This plate joins a slide's moving table to its two piston rods and carries tools. Heights are from the slide's base, widths from its mid-plane.

- Table: flat front face, 38 mm wide, 17.5 to 30 high; M4 threads at ±15.25, 25 high; holes for 2.5 mm pins at ±6, 27 high.
- Rods: at ±10, 8 high. Each ends in a spool with a 10 mm flange, a neck 6 mm across and 5.2 long, and a head 10 mm across and 2.3 long. The rods must float slightly. The plate is lowered over them by hand.
- A rubber stop snaps from behind into a 4 mm hole, central, 10 high, through 2.5 mm of material.
- Tools: M5 threads, central at 23.5 high and at ±14.5, 16 high.
- Loads: 158 N of thrust; 442 N rearward from the two rods together, as they stop the outward stroke; 410 N on the stop; 80 N downward.
- Stay between base and table top; hide all heads.
- Quantity: 6,000 a year.

The spools decide the section. Their heads lie in a recess 3 mm deep, and the necks pass through the remaining 5 mm, so the plate is 8 mm thick and each rod has 0.2 mm of play along its axis. Slots of 10.6 and 6.6 mm give 0.3 mm each way across. They open downward and flare at the mouth, which lets the plate find both spools as it comes down.

I mill it from aluminium 6061-T6 flat bar and anodise it. The stop's 410 N acts 15 mm below the table screws and levers the plate about its top edge: 410 × 19.2 / 4.2 / 2 = about 940 N a screw, which an M4 holds. The rods' 442 N levers it the other way, about the table's lower edge, which bears from 17.7 high: 442 × 9.7 / 7.3 / 2 = about 290 N a screw. Counterbores 4.2 mm deep hide the 4 mm heads.

The two pins are pressed 5 mm into the plate. The M5 threads use its full thickness. The lower edge stands 1 mm above the base and the upper edge 0.5 mm below the table top, so neither touches what is bolted there.

The model, in CadQuery:

```python
"""End plate. Origin: on its rear face, level with the base."""

import math
import cadquery as cq

LEAD_IN, BREAK = 0.3, 0.2  # chamfers at mouths and ends, the usual and the small one
DRILL_POINT = 140
REAM_STOCK, REAM_RUN = 0.2, 0.7  # under a reamed hole, the drill is so much smaller and goes so much deeper
BORE_Y = 10
BORE_Z = 8
TIE_Y = 15.25
TIE_Z = 25
KEY_D = 2.5
KEY_Y = 6
KEY_Z = 27
KEY_IN = 5
KEY_GRIP = 0.02
PLATE_W, PLATE_T, PLATE_LOW, PLATE_TOP, PLATE_BEVEL, PLATE_BLEND = 39, 8, 1, 29.5, 2, 1.5
TOOL_HOLES = [(-14.5, 16), (0, 23.5), (14.5, 16)]  # M5
TIE_BORE_D, TIE_BORE, TIE_CLEAR, TIE_MOUTH = 7.5, 4.2, 4.5, 0.15
FORK_W, FORK_DEPTH, NECK_W = 10.6, 3, 6.6
FORK_FLARE, NECK_FLARE = 0.5, 1  # lead the spools into the forks
BUMPER_Z, BUMPER_BORE_D, BUMPER_HOLE, BUMPER_WEB = 10, 6, 4, 2.5
SIDES = (-1, 1)


def point_length(d):
    return d / 2 / math.tan(math.radians(DRILL_POINT / 2))


plate = (
    cq.Workplane("XY", origin=(0, 0, PLATE_LOW))
    .box(PLATE_T, PLATE_W, PLATE_TOP - PLATE_LOW, centered=(False, True, False))
    .edges("|X and >Z")
    .chamfer(PLATE_BEVEL)
    .edges("|X and >Z")
    .fillet(PLATE_BLEND)
)

front = cq.Workplane("YZ", origin=(PLATE_T, 0, 0))
rear = cq.Workplane("ZY")

# stepped forks, flared and open downward, for the rods' spools
for width, flare, depth in ((FORK_W, FORK_FLARE, FORK_DEPTH), (NECK_W, NECK_FLARE, PLATE_T)):
    for side in SIDES:
        y = side * BORE_Y
        fork = (
            cq.Workplane("YZ", origin=(PLATE_T, 0, 0))
            .moveTo(y - width / 2 - flare, PLATE_LOW)
            .lineTo(y - width / 2, PLATE_LOW + flare)
            .lineTo(y - width / 2, BORE_Z)
            .threePointArc((y, BORE_Z + width / 2), (y + width / 2, BORE_Z))
            .lineTo(y + width / 2, PLATE_LOW + flare)
            .lineTo(y + width / 2 + flare, PLATE_LOW)
            .close()
            .extrude(-depth)
        )
        plate = plate.cut(fork)

edges = plate.edges("<X or >X")
floor_x = PLATE_T - FORK_DEPTH
reach = NECK_W / 2 + NECK_FLARE + LEAD_IN
for side in SIDES:
    neck = cq.selectors.BoxSelector(
        (floor_x - LEAD_IN, side * BORE_Y - reach, PLATE_LOW - LEAD_IN),
        (floor_x + LEAD_IN, side * BORE_Y + reach, BORE_Z + reach),
        boundingbox=True,
    )
    edges = edges.add(plate.edges(neck))
plate = edges.chamfer(LEAD_IN)

plate = (
    plate.copyWorkplane(rear)
    .pushPoints([(BUMPER_Z, 0)])
    .cskHole(BUMPER_HOLE, BUMPER_HOLE + 2 * LEAD_IN, 90)
)
plate = (
    plate.copyWorkplane(front)
    .pushPoints(TOOL_HOLES)
    .cskHole(5, 5 + 2 * LEAD_IN, 90)
    .pushPoints([(side * TIE_Y, TIE_Z) for side in SIDES])
    .hole(TIE_CLEAR)
    .pushPoints([(side * TIE_Y, TIE_Z) for side in SIDES])
    .cskHole(TIE_BORE_D, TIE_BORE_D + 2 * TIE_MOUTH, 90, depth=TIE_BORE)
    .pushPoints([(0, BUMPER_Z)])
    .cskHole(BUMPER_BORE_D, BUMPER_BORE_D + 2 * BREAK, 90, depth=PLATE_T - BUMPER_WEB)
)

# reamed key holes, each ending in the drill's point
ream_r = (KEY_D - KEY_GRIP) / 2
drill_r = (KEY_D - REAM_STOCK) / 2
drill_in = KEY_IN + REAM_RUN
for side in SIDES:
    key_hole = (
        cq.Workplane("XY", origin=(0, side * KEY_Y, KEY_Z))
        .polyline(
            [
                (0, 0),
                (0, ream_r + BREAK),
                (BREAK, ream_r),
                (KEY_IN, ream_r),
                (KEY_IN, drill_r),
                (drill_in, drill_r),
                (drill_in + point_length(2 * drill_r), 0),
            ]
        )
        .close()
        .revolve(360, (0, 0), (1, 0))
    )
    plate = plate.cut(key_hole)

result = plate
```
